Design the mount that carries a vacuum's fan motor above its impeller. The motor is a 550 size: 38 mm across, 57 mm long, 215 g, with a 13 mm boss 4 mm high on its face and two M3 threads 25 mm apart, 7 mm deep.

Four round posts, 6.35 mm across and threaded M3, stand on a 56 × 52 mm rectangle round the motor's axis. Their ends are 3.5 mm above the top of the impeller, and nothing may hang down into it. The surrounding housing leaves 85 mm across the shorter side of that rectangle. The motor gives up to 0.1 N m, and a knock can load it sideways with five times its weight. Ten pieces a year.

The posts already set the height, so a flat plate is enough, laser-cut from 1.9 mm 5052 aluminium. At 66 × 62 mm it reaches 5 mm beyond the posts' centres.

A 13.2 mm hole centres the motor by its boss. The boss comes 2.1 mm through, so it stays 1.4 mm above the impeller. The motor's two screws have low button heads of 1.65 mm for the same reason. All screw holes are 3.4 mm, and there are two further 6 mm holes beside the boss.

A knock of five times 2.1 N acts about 28 mm from the plate and gives 0.3 N m. Across the middle, through the boss hole and the two 6 mm holes, 36.8 mm of width remains, or 22 mm³. That makes about 14 MPa, so strength doesn't call for thicker sheet.

CAD program (CadQuery, mm):

```python
"""Fan motor plate."""

import cadquery as cq

T_THIN = 1.9
M3_CLEAR = 3.4
FAN_GRID = (56, 52)
FAN_PLATE = (66, 62)
FAN_PILOT = 13
FAN_SCREWS = 25


def corners(size, x=0, y=0):
    return [(x + i * size[0] / 2, y + j * size[1] / 2) for i in (-1, 1) for j in (-1, 1)]


result = (
    cq.Workplane("XY")
    .rect(*FAN_PLATE)
    .extrude(T_THIN)
    .edges("|Z")
    .fillet(5)
    .faces(">Z")
    .workplane(origin=(0, 0, T_THIN))
    .hole(FAN_PILOT + 0.2)
    .pushPoints(corners(FAN_GRID) + [(-FAN_SCREWS / 2, 0), (FAN_SCREWS / 2, 0)])
    .hole(M3_CLEAR)
    .pushPoints([(0, -13), (0, 13)])
    .hole(6)
)
```
